Under the screw heads of a large drone propeller we need something that spreads their force. There are eight propellers on each aircraft, so 320 a year.

The propeller's carbon hub is 62 mm across and 14 mm thick, with a 10 mm centre bore. Four M4 button-head screws, 25 mm long with 7.6 mm heads, pass through it on a 31.5 mm circle into the motor, where at least 7 mm of thread must be engaged.

The motor turns the propeller by friction under the hub, with up to 10 N m, which takes about 800 N of clamping from each screw. The part spins at up to 2,500 rpm, outdoors in rain, and comes off whenever a propeller is changed. Keep it light and in balance.

Straight on the carbon, each 7.6 mm head would press 800 N onto about 31 mm², or 25 MPa. Through 3 mm of metal each head's force spreads at about 45°, to a circle of some 13.6 mm. One common ring under all four screws so brings this to 6 or 7 MPa near the screws, and to 2.8 MPa on average over the ring. It also cannot be lost as easily as four loose washers.

The ring is 6061-T6, 44 mm across and 3 mm thick. With the 14 mm hub that leaves 8 mm of the 25 mm screws for the motor's thread. Four 4.5 mm holes lie on the 31.5 mm circle, with 4 mm of metal outside them and 3.5 mm inside. The 20 mm centre bore removes 2.5 g where the screws do not need it.

A flat ring with evenly spaced holes is balanced by its shape, and the laser cuts it complete. Tumbling takes off the burrs that would mark the carbon; anodising protects it from rain.

The model, in OpenSCAD:

```openscad
// Propeller washer.

$fn = 96;

CLEAR_M4 = 4.5;
BELL_HUB_D = 44;
PROP_PCD = 31.5;
PROP_WASHER_T = 3;
PROP_WASHER_BORE = 20;
eps = 0.01;

module circle_of(pcd, count = 4, start = 45) {
    for (k = [0 : count - 1])
        rotate([0, 0, start + 360 * k / count])
            translate([pcd / 2, 0, 0])
                children();
}

module hole(d) {
    translate([0, 0, -eps])
        cylinder(d = d, h = PROP_WASHER_T + 2 * eps);
}

module washer() {
    difference() {
        cylinder(d = BELL_HUB_D, h = PROP_WASHER_T);
        hole(PROP_WASHER_BORE);
        circle_of(PROP_PCD)
            hole(CLEAR_M4);
    }
}

washer();
```
